This bracket joins a powered ankle's universal joint to a carbon foot. Datum: ankle centre, mm; x back, y up, z sideways.

- Foot seat: 21.9 below centre, rising 14° rearward. Two M8 bolts, 27 up it, z ±10, reach 6.7 in.
- Cross: rolls about x, stopping at ±14°; 38.4 long, 29 round, with a transverse barrel 27.6 round, 32.4 wide. It presses down with 4 kN.
- Front journal plate: against x −20, on a ledge at y −24.5; M3 screws at y −20.3, z ±16; 4 mm dowels at z ±9.
- Rear pivot: 10 mm shank, 9 deep, from x 20 on the roll axis.
- Two links pull up at x 35.5, z ±13.6: 1.6 kN each, or 3.2 on one. Eyes 20 across; balls 8.7 wide between 1.5 spacers; pins 6.33 with M4 tips, 9 mm heads.
- Shank legs, 43 over both, swing above.

Dry, indoors. Ten yearly.

The cross pushes down in the middle while the links pull up behind, so the bracket is a short beam in bending. I mill it from 7075-T6; ten a year justify no forging die.

Two rails, up to 5.5 mm wide, rise to the outer link ears. They dip beside the ankle so that the shank's legs can roll over them. A central post takes the rear pivot and forms both inner ears, and one M4 thread right through it serves both pins. Each link slot is 11.7 mm wide, for the ball and two spacers, and its floor clears the eye by 1.3 mm. The M8 holes break through that floor, and the bolts' ends clear the eyes by only 0.9 mm, so longer bolts must not be fitted: they would foul the links.

The floor is 6.7 mm thick under the ankle centre, about 4 under its two troughs and 1.7 at the post. The troughs have the barrel's own diameter, tilted 14° each way, so the cross beds on a surface. I estimate about 190 MPa in tension at full torque, still to be tested.

The aluminium lies bare on the carbon, which suits dry use only.

The model, in CadQuery:

```python
"""Foot bracket. A cradle on the keel: two rails that rise to the link ears, and a post that carries the rear roll pivot.
At either end of the roll, the cross's barrel beds in a trough of the floor."""

import math
import cadquery as cq

ROLL_STOP = 14
ROCKER = 35.5
LINK_Z = 13.6
LEAD_IN = 0.3
BALL_BORE = 6.35
BALL_W = 8.7
PIN_HEAD = 9
PIN_Z = (0.25, 5.5, 24.5, 28)
BALL_IN, BALL_OUT = LINK_Z - BALL_W / 2, LINK_Z + BALL_W / 2
SPACER_T = 1.5
CROSS_W = 32.4
BARREL_D = 27.6
YOKE, NOSE, NOSE_R, EAR_Z, RAIL_IN, RAIL_FRONT, YOKE_FLOOR, LEDGE = 20, -26, 2.5, 28, 22.5, -11.9, -15.2, -24.5
SEAT_Y, SEAT_SLOPE = -21.9, 14  # the keel's seat, under the ankle centre
PLATE_SCREW_Y = -20.3
PLATE_SCREW_Z = 16
PLATE_DOWEL_D, PLATE_DOWEL_Z = 4, 9
PIVOT_SHANK, PIVOT_DEPTH = 10, 9
KEEL_BOLT_X = 27
KEEL_BOLT_Z = 10
KEEL_THREAD = 8.6
KEEL_CORE = 10.5


def polar(radius, degrees, about=(0, 0)):
    return about[0] + radius * math.cos(math.radians(degrees)), about[1] + radius * math.sin(math.radians(degrees))


def runs(rings):
    """The straight runs from each ring to the next: start, end and heading."""
    found = []
    for (x0, y0, r0), (x1, y1, r1) in zip(rings, rings[1:] + rings[:1]):
        heading = math.degrees(math.atan2(y1 - y0, x1 - x0) - math.asin((r1 - r0) / math.hypot(x1 - x0, y1 - y0)))
        found.append((polar(r0, heading - 90, (x0, y0)), polar(r1, heading - 90, (x1, y1)), heading))
    return found


def wrap_angle(radius, arrives, leaves):
    return (leaves - arrives) % 360 if radius > 0 else -((arrives - leaves) % 360)


def outline(rings, plane="XY", offset=0):
    """A line drawn taut round the rings; a radius of 0 is a corner."""
    straight = runs(rings)
    line = cq.Workplane(plane).workplane(offset=offset).moveTo(*straight[-1][1])
    for k, (x, y, r) in enumerate(rings):
        arrives, (start, end, leaves) = straight[k - 1][2], straight[k]
        if r:
            line = line.threePointArc(polar(r, arrives - 90 + wrap_angle(r, arrives, leaves) / 2, (x, y)), start)
        line = line.lineTo(*end)
    return line.close()


PIN_BORE_Z = PIN_Z[1] - 0.3
SEAT = cq.Plane(origin=(0, SEAT_Y, 0), xDir=(*polar(1, SEAT_SLOPE), 0), normal=(*polar(1, SEAT_SLOPE + 90), 0))  # x along the keel, z up from it
FLANK_R = 100  # eases the bend in the bracket's flank, at x = 14
FLANK_TURN = math.atan2(EAR_Z - 25, 14 - (NOSE + 4))
BRACKET_PLAN = [
    (21.5, NOSE, 0),
    (25, NOSE + 4, 0),
    (EAR_Z - FLANK_R, 14 + FLANK_R * math.tan(FLANK_TURN / 2), FLANK_R),
    (EAR_Z, 50, 0),
]


def seat_point(x):
    return x, SEAT_Y + x * math.tan(math.radians(SEAT_SLOPE))


def both_halves(half):
    """A plan of (z, x, radius) rings and their mirror images, as a tall prism."""
    return outline(half + [(-z, x, r) for z, x, r in half[::-1]], "ZX").extrude(100, both=True)


inner, outer = BALL_IN - SPACER_T, BALL_OUT + SPACER_T
ear, heel = (ROCKER, 0, 6.5), (*seat_point(46), 0)
nose = (NOSE + NOSE_R, seat_point(NOSE + NOSE_R)[1] + NOSE_R / math.cos(math.radians(SEAT_SLOPE)), NOSE_R)

gap = (
    outline([(ROCKER, 0, 11.3), (70, -7.3, 0), (70, 30, 0), (ROCKER - 11.3, 30, 0)], offset=inner)
    .extrude(outer - inner)
    .faces("<Z or >Z")
    .edges()
    .fillet(2.6)
)

bracket = (
    outline([nose, heel, ear, (-8, 10.2, -25), (-YOKE, RAIL_FRONT, 0), (-YOKE, LEDGE, 0), (NOSE, LEDGE, 0)])
    .extrude(EAR_Z + 1, both=True)
    .intersect(both_halves(BRACKET_PLAN))
)
# the upper outside edges of the rails and ears
bracket = (
    bracket.edges()
    .filter(lambda e: all(abs(p.z) > RAIL_IN and p.y > YOKE_FLOOR for p in e.positions([0, 0.3, 0.5, 1])))
    .fillet(1)
)
bracket = bracket.intersect(both_halves([(EAR_Z + 1, NOSE - 1, 0), (EAR_Z + 1, 41, 0), (EAR_Z - 8, 50, 0)]))  # bevels at the heel

post = outline([(YOKE, -8, 0), (ROCKER, -8, 0), ear, (28, 2.2, 6), (YOKE, 8.2, 0)]).extrude(inner, both=True)
cradle = (
    cq.Workplane("XY")
    .box(YOKE + 40, 20 - YOKE_FLOOR, 2 * RAIL_IN, centered=(False, False, True))
    .edges("|Y")
    .fillet(4.2)
    .translate((-40, YOKE_FLOOR, 0))
)
bracket = bracket.union(post).cut(cradle)

trough = (
    cq.Workplane("XY")
    .circle(BARREL_D / 2)
    .extrude(CROSS_W / 2 + 3)
    .faces(">Z")
    .edges()
    .fillet(2.7)
    .rotate((0, 0, 0), (1, 0, 0), ROLL_STOP)
)
pin_bore = (
    cq.Workplane("XZ", origin=(ROCKER, 0, 0))
    .polyline([
        (0, -PIN_BORE_Z),
        (4 / 2, -PIN_BORE_Z),
        (4 / 2, PIN_BORE_Z),
        (BALL_BORE / 2, PIN_BORE_Z),
        (BALL_BORE / 2, PIN_Z[2]),
        ((PIN_HEAD + 0.5) / 2, PIN_Z[2]),
        ((PIN_HEAD + 0.5) / 2, EAR_Z),
        (0, EAR_Z),
    ])
    .close()
    .revolve(360, (0, 0, 0), (0, 1, 0))
)
for tool in (gap, trough, pin_bore):
    bracket = bracket.cut(tool).cut(tool.mirror("XY"))

for z, diameter, depth in ((PLATE_SCREW_Z, 3, YOKE - 9), (PLATE_DOWEL_Z, PLATE_DOWEL_D, 7)):
    bracket = bracket.cut(
        cq.Workplane("YZ", origin=(-YOKE, 0, 0))
        .pushPoints([(PLATE_SCREW_Y, z), (PLATE_SCREW_Y, -z)])
        .circle(diameter / 2)
        .extrude(depth)
    )

# the pivot's finished bore with its lead-in
pivot_bore = (
    cq.Workplane("XY")
    .polyline([
        (YOKE, 0),
        (YOKE, PIVOT_SHANK / 2 + LEAD_IN),
        (YOKE + LEAD_IN, PIVOT_SHANK / 2),
        (YOKE + PIVOT_DEPTH + 1, PIVOT_SHANK / 2),
        (YOKE + PIVOT_DEPTH + 1, 0),
    ])
    .close()
    .revolve(360, (0, 0, 0), (1, 0, 0))
)
bracket = bracket.cut(pivot_bore)

keel_bolts = [(KEEL_BOLT_X, KEEL_BOLT_Z), (KEEL_BOLT_X, -KEEL_BOLT_Z)]
for diameter, depth in ((8, KEEL_THREAD), (6.8, KEEL_CORE)):
    bracket = bracket.cut(cq.Workplane(SEAT).pushPoints(keel_bolts).circle(diameter / 2).extrude(depth))

result = bracket
```
